The lid of a UV detector's optical bench must keep light out and carry the moving optics. All positions are in mm from the bench's front left corner; the rim is 140 x 220 with 8 mm corners.

- Bench: M3 threads at x 7.5 and 132.5, y 6 and 212.5; 3 mm locating pins at (7, 15) and (133, 203), the second a diamond pin.
- Grating motor, 0.56 kg, on top: axis at (78, 80), pilot 22, four M3 threads on a 28 circle at 45°. It is run at 0.5 N m and can peak at 3.
- Filter bracket, underneath: M3 nuts at (54, 36) and (54, 47).
- Two 7 mm sensor barrels at (54.8, 86.2) and (54, 19), each with M3 lugs 24 apart; the first pair is turned 75° from x.
- A 3 mm spring post at (115.4, 53.3), pulled sideways with up to 7 N.
- Two cables, in grommets for 6 mm holes, at (77, 40) and (124, 28).

The grating must come back to the same place after service. 2,000 a year.

Grating, filter wheel, spring and sensors all hang from this lid, so it is a mounting plate first and a cover second. I cut it by laser from 4 mm aluminium 5052 and anodise it black, so that it reflects little stray light.

The thickness is used twice. It gives the sensors' M3 screws 4 mm of thread without nuts, and it gives the spring post a 4 mm press fit in a 2.97 hole, enough for a 7 N pull.

The grating has to return to its place, so the pins locate the lid and the screws only hold it. Both pin holes are reamed to 3.05. The diamond pin locates across the line between the two, so small errors in their spacing don't matter. The screw holes are 3.4 and loose.

A 22.2 opening centres the motor on the grating's axis. The sensors' barrels get 7.2 holes. The small holes are drilled, reamed or tapped in a jig after cutting, because their fit matters more than a laser edge allows.

The part in build123d (millimetres):

```python
"""Bench lid. The origin is the detector's lower front left corner: the bench's front left corner lies at x 22, y 110, and the lid's underside at z 78."""

from math import cos, radians, sin, tan
from build123d import *

ADD = Mode.ADD
CUT = Mode.SUBTRACT
AXES = {"X": Vector(1, 0, 0), "Y": Vector(0, 1, 0), "Z": Vector(0, 0, 1)}


def ring(radius, count, first=0, about=(0, 0)):
    """Points evenly round a circle."""
    turns = [radians(first + 360 * k / count) for k in range(count)]
    return [(about[0] + radius * cos(a), about[1] + radius * sin(a)) for a in turns]


def grid(us, vs):
    return [(u, v) for u in us for v in vs]


def shifted(points, by):
    return [(u + by[0], v + by[1]) for u, v in points]


SHEET = 1.5
M3 = 3.4
PIN_GRIP = 0.03
GROMMET_HOLE = 6
NEMA17_PILOT = 22
GEARHEAD_HOLES = ring(14, 4, 45)
BENCH_X = (22, 162)
BENCH_Y = (110, 330)
BENCH_Z = (SHEET, 78)
BEAM = 44
GRATING_AT = (100, 190)
LID = 4
LID_DOWELS = [(29, 125), (155, 313)]
FILTER_AT = (76, BEAM)
FILTER_WALL = 137
FILTER_BRACKET_SCREWS = grid(FILTER_AT[:1], (146, 157))
ARM = 20
HOOK_RADIUS = 23
GRATING_START = 15
FLAG_TURN = 150
LID_SCREWS, LID_LEADS = grid((29.5, 154.5), (116, 322.5)), [(99, 150), (146, 138)]


def spot(axis, uv, w):
    u, v = uv[:2]
    return Vector({"X": (w, u, v), "Y": (u, w, v), "Z": (u, v, w)}[axis])


def rect(us, vs, r=0):
    return [(us[0], vs[0], r), (us[1], vs[0], r), (us[1], vs[1], r), (us[0], vs[1], r)]


def corners(points):
    return zip(points[-1:] + points[:-1], points, points[1:] + points[:1])


def sketch(axis, points, w):
    """A closed outline across the axis at w, with its rounded corners."""
    edges, ends = [], []
    for before, corner, after in corners(points):
        start = end = tip = spot(axis, corner, w)
        if r := corner[2] if len(corner) > 2 else 0:
            a, b = ((spot(axis, p, w) - tip).normalized() for p in (before, after))
            half = radians(a.get_angle(b)) / 2
            start, end = tip + a * r / tan(half), tip + b * r / tan(half)
            edges.append(Edge.make_three_point_arc(start, tip + (a + b).normalized() * (r / sin(half) - r), end))
        ends.append((start, end))
    edges += [Edge.make_line(a[1], b[0]) for a, b in zip(ends, ends[1:] + ends[:1]) if (a[1] - b[0]).length > 1e-6]
    return Face(Wire(edges))


def prism(axis, points, span, mode=ADD):
    extrude(sketch(axis, points, span[0]), span[1] - span[0], dir=AXES[axis], mode=mode)


def seats(axis, points, w, way=1):
    """Places on the face at w whose z points along the axis (way 1) or against it (way -1)."""
    across = AXES["Y" if axis == "X" else "X"]
    return [Location(Plane(spot(axis, p, w), across, AXES[axis] * way)) for p in points]


def rods(axis, points, d, span, mode=ADD):
    with Locations(*seats(axis, points, min(span))):
        Cylinder(d / 2, abs(span[1] - span[0]), align=(Align.CENTER, Align.CENTER, Align.MIN), mode=mode)


def holes(axis, points, d, span):
    rods(axis, points, d, span, CUT)


def drilled(places, d, depth=8):
    """A hole under each screw's place."""
    with Locations(*places):
        Cylinder(d / 2, depth, align=(Align.CENTER, Align.CENTER, Align.MAX), mode=CUT)


def on(where, points, z=0, way=1):
    """Seats at these points of a placed piece."""
    return [where * seat for seat in seats("Z", points, z, way)]


def ears(where, pitch, z=2):
    return on(where, ring(pitch / 2, 2), z)


def unit_screws(kind, *units):
    return [seat for where in units for seat in ears(where, PITCH[kind])]


PITCH = {"degasser": 170, "vacuum": 84, "wash": 44, "mixer": 56, "vent": 40, "filter": 24, "tee": 24, "transducer": 36, "valve": 44, "supply": 230,
         "small supply": 150, "probe": 24, "door": 24, "element": 170, "lamp": 42, "cell": 40, "inlet": 58, "serial": 25, "bus": 47, "signal": 56, "heater": 40}
LID_TOP = BENCH_Z[1] + LID
SPRING_HOOK = ring(HOOK_RADIUS, 1, GRATING_START, GRATING_AT)[0]
SPRING_REACH, SPRING_WAY = 36, GRATING_START - 80  # square to the arm in the middle of its swing
SPRING_POST = ring(SPRING_REACH, 1, SPRING_WAY, SPRING_HOOK)[0]
GRATING_PROBE = Pos(*ring(ARM + 4, 1, GRATING_START + FLAG_TURN, GRATING_AT)[0], LID_TOP) * Rot(0, 0, GRATING_START + FLAG_TURN - 90)
HOME_PROBES = [GRATING_PROBE, Pos(FILTER_AT[0], FILTER_WALL - 8, LID_TOP)]

through = (BENCH_Z[1], LID_TOP)
with BuildPart() as lid:
    prism("Z", rect(BENCH_X, BENCH_Y, 8), through)
    holes("Z", LID_SCREWS + shifted(GEARHEAD_HOLES, GRATING_AT) + FILTER_BRACKET_SCREWS, M3, through)
    holes("Z", [GRATING_AT], NEMA17_PILOT + 0.2, through)
    holes("Z", LID_LEADS, GROMMET_HOLE, through)
    holes("Z", LID_DOWELS, 3.05, through)
    holes("Z", [SPRING_POST], 3 - PIN_GRIP, through)
    drilled(HOME_PROBES, 7.2)
    drilled(unit_screws("probe", *HOME_PROBES), 3)

result = lid.part
```
